- Part of a welded ultra-high-vacuum wall: it joins a bellows to a housing and keeps a bearing from leaving its seat.
- Datum: end face of the housing's weld lip, 0, positive toward the bellows. The lip is 51 outside and 49.4 inside.
- The bearing's outer ring, 40 outside and 35.4 inside, ends at −0.7. It may push toward the bellows with about 80 N.
- The bellows is 45 × 32, of 0.13 foil, and is welded at its outer edge in the plane at +2. Its first folds must move freely.
- A 22 mm shaft turns through the middle.
- Leak limit 1e-10 mbar l/s; 300 °C bake.
- Quantity: 300 a year.

Two very different welds meet on this ring. Toward the housing it has a flange 0.8 mm thick, equal to the lip, so both edges melt together. Toward the bellows it thins to a 0.3 mm rim that stands out 1 mm from its root, because a thick edge would draw the heat away from 0.13 mm foil.

A nose of 49.3 mm, 0.5 mm deep, centres the ring in the lip before welding. Its face stops 0.2 mm short of the bearing, so it shuts the outer ring in without preloading it. The 36 mm bore leaves the shaft 7 mm of room all round.

Inside the rim the face drops by 0.5 mm, which gives the first folds space to move. I choose 316L for clean, tight welds, and order it as electroslag-remelted bar: in common bar the inclusions run lengthwise, so they would cross the 0.3 mm rim and the 0.8 mm flange from vacuum to air and could leak. The ring is turned in two settings: rim, flange and bore, then the nose.

The model, in CadQuery:

```python
"""Base ring. Its nose centres it in the body and shuts the rear bearing in; its lip is welded to the body's."""

import cadquery as cq

LIP_D = 51
LIP_T = 0.8
LIP_BORE = LIP_D - 2 * LIP_T
BELLOWS_OD = 45
RIM_T, RIM_ROOT_D, RIM_LAND_D, RIM_RELIEF, RELIEF_R = 0.3, 43, 41.5, 0.5, 0.2
BASE_BORE, BASE_H, NOSE_D, NOSE_L = 36, 2, LIP_BORE - 0.1, 0.5


def turned(*corners):
    """Revolves a half section, given as (diameter, z) corners, about z."""
    section = cq.Workplane("XZ").polyline([(d / 2, z) for d, z in corners]).close()
    return section.revolve(360, (0, 0, 0), (0, 1, 0))


def weld_rim(z, way):
    """Corners of a bellows rim whose face lies at z: from the relief that frees the folds, round the thin edge, to its root."""
    steps = [(RIM_LAND_D, RIM_RELIEF), (RIM_LAND_D, 0), (BELLOWS_OD, 0), (BELLOWS_OD, RIM_T), (RIM_ROOT_D, RIM_T)]
    return [(d, z + way * depth) for d, depth in steps]


ring = turned((BASE_BORE, -NOSE_L), (BASE_BORE, BASE_H - RIM_RELIEF), *weld_rim(BASE_H, -1),
              (RIM_ROOT_D, LIP_T), (LIP_D, LIP_T), (LIP_D, 0), (NOSE_D, 0), (NOSE_D, -NOSE_L))

result = (
    ring.edges("%CIRCLE")
    .filter(lambda e: abs(2 * e.radius() - RIM_LAND_D) < 0.01 and abs(e.Center().z - (BASE_H - RIM_RELIEF)) < 0.01)
    .fillet(RELIEF_R)
)
```
